- Cover under a small robot, through which its battery is changed.
- Datum: centre of the opening, on the underside of the robot's 4 mm floor plate.
- The opening is 57 × 70 mm, with a 1 mm chamfer at its lower edge.
- The battery, 56 × 69 mm and 0.16 kg, must rest level with the floor's top face, pressed down there by foam from above.
- M3 threads open downward at 42 mm either side of the centre, along the 70 mm direction.
- Other screw heads leave 45 mm free either side across, and 55 mm along.
- The underside is 32 mm above the ground, and at least 25 mm must stay free.
- Five pieces a year.

A plain cover would let the battery sink 4 mm into the floor's opening and take the squeeze off the foam. So the hatch has a raised pilot, 4 mm high, that fills the opening and lifts the battery level with the floor's top.

The pilot is 56.6 × 69.6 mm, 0.2 mm clear on each side. It centres the hatch while the screws are started, and its upper edge is chamfered to find the opening.

The cover plate is 68 × 96 mm, just long enough to carry the two screws beyond the opening. At 3 mm thick, with 1.65 mm button heads below it, it leaves 27 mm to the ground.

It is printed in PETG with the outer face on the bed and the pilot upward, so it needs no supports.

The part in OpenSCAD (millimetres):

```openscad
// Battery hatch. Its pilot enters the bay and lifts the pack against the clamp's foam.

$fn = 96;

M3_HOLE = 3.5;
LEAD_IN = 0.5;
PLAY = 0.2;  // a side, between a print and what goes into it
PLATE_T = 4;
WALL_T = 3;
BATTERY = [56, 69, 20];
BAY = [BATTERY[0] + 1, BATTERY[1] + 1];
HATCH = [68, 96];
CLAMP_Y = 42;
BOSS_D = 8;
PILOT = [BAY[0] - 2 * PLAY, BAY[1] - 2 * PLAY];
PILOT_R = 1;
eps = 0.01;

module rounded_rectangle(size, r) {
    offset(r = r)
        square([size[0] - 2 * r, size[1] - 2 * r], center = true);
}

module plate() {
    translate([0, 0, -WALL_T])
        linear_extrude(WALL_T)
            rounded_rectangle(HATCH, BOSS_D);
}

// Rounded block with a lead-in chamfer around its top
module pilot() {
    translate([0, 0, -eps])
        hull()
            for (x = [-1, 1], y = [-1, 1])
                translate([x * (PILOT[0] / 2 - PILOT_R), y * (PILOT[1] / 2 - PILOT_R), 0]) {
                    cylinder(r = PILOT_R, h = PLATE_T - LEAD_IN + eps);
                    cylinder(r = PILOT_R - LEAD_IN, h = PLATE_T + eps);
                }
}

difference() {
    union() {
        plate();
        pilot();
    }
    for (y = [-CLAMP_Y, CLAMP_Y])
        translate([0, y, -WALL_T - eps])
            cylinder(d = M3_HOLE, h = WALL_T + 2 * eps);
}
```
